In a robot's lifting drive, an upright screw spindle runs in a double-row ball bearing, 30 mm across and 14.3 mm high, that stands on a flat plate; this part holds the bearing there, centred on the spindle's axis. The plate offers three M4 threads on a 46 mm circle, a grommet beside it limits the radius to 30 mm at the plate, and the spindle, 16 mm across, passes upward to a nut that comes down to 58 mm over the plate. Normal thrust goes down into the plate, but if the lift is driven down on an obstacle the bearing is pulled up with 635 N, and the belt pulls sideways with up to 170 N, 26 mm below the plate's top; 4,000 a year, dry and indoors.

The lip must be square to the bore, or it presses the ring unevenly on the plate and the spindle leans. A turned part gives both in one chucking, so this is a flanged cap in 6061-T6.

The bore is 30 mm, the same as the bearing, and a lip at the top lies over the outer ring. A bore as deep as the bearing's 14.3 mm wouldn't surely clamp the ring: such bearings are made up to 0.12 mm thinner than their nominal width, and the ring is then loose by that much. So the bore is 14.15 mm deep, +0/-0.05; the screws press the lip on the ring, and the foot stands 0.03 to 0.2 mm off the plate, drawn as 0.15 mm. The lip's 25 mm opening clears the inner ring and the spindle. It is 3.7 mm thick, and the upward pull shears it with 635 / (π x 30 x 3.7) = 1.8 MPa.

The foot is 56 mm across and 5.85 mm thick, inside the 30 mm radius allowed. Three 4.5 mm holes take the M4 screws, which share the upward pull at about 212 N each; the belt's lever, 170 x 0.026 = 4.4 N m, adds up to about 130 N to one of them. Above the foot the body is 37 mm across, which leaves a 3.5 mm wall round the bearing. Its top, 18 mm over the plate, stays far below the nut. A chamfer of 0.5 mm leads the bearing in.

The model, in FreeCAD:

```python
"""Bearing housing. Its lip lies over the bearing's outer ring; the plate's top is z = 0."""

import math
import FreeCAD as App
import Part
from FreeCAD import Vector

CLEAR = {3: 3.4, 3.5: 3.9, 4: 4.5, 5: 5.5, 6: 6.6}  # ISO 273 clearance holes
BEARING_D, BEARING_W, HOUSING_D, HOUSING_FLANGE, HOUSING_H, HOUSING_FOOT, HOUSING_LIP, HOUSING_PCD = 30, 14.3, 37, 56, 18, 6, 25, 46
HOUSING_GAP = 0.15  # under the foot, so that the screws press the lip on the ring; the bore is 14.15 deep, +0/-0.05


def polar(r, degrees):
    return r * math.cos(math.radians(degrees)), r * math.sin(math.radians(degrees))


def bolt_circle(d, count, start):
    return [polar(d / 2, start + k * 360 / count) for k in range(count)]


def turned(*profile):
    """A solid of revolution about z from (radius, z) corners."""
    points = [Vector(r, 0, z) for r, z in profile]
    face = Part.Face(Part.makePolygon([*points, points[0]]))
    return face.revolve(Vector(0, 0, 0), Vector(0, 0, 1), 360)


HOUSING_BORE = [(BEARING_D / 2 + 0.5, HOUSING_GAP), (BEARING_D / 2, HOUSING_GAP + 0.5), (BEARING_D / 2, BEARING_W), (HOUSING_LIP / 2, BEARING_W), (HOUSING_LIP / 2, HOUSING_H)]
HOUSING_SKIN = [(HOUSING_D / 2 - 0.5, HOUSING_H), (HOUSING_D / 2, HOUSING_H - 0.5), (HOUSING_D / 2, HOUSING_FOOT), (HOUSING_FLANGE / 2, HOUSING_FOOT), (HOUSING_FLANGE / 2, HOUSING_GAP)]

part = turned(*HOUSING_BORE, *HOUSING_SKIN)
holes = [Part.makeCylinder(CLEAR[4] / 2, HOUSING_H, Vector(x, y, 0)) for x, y in bolt_circle(HOUSING_PCD, 3, 0)]

result = part.cut(holes)
Part.show(result)
```
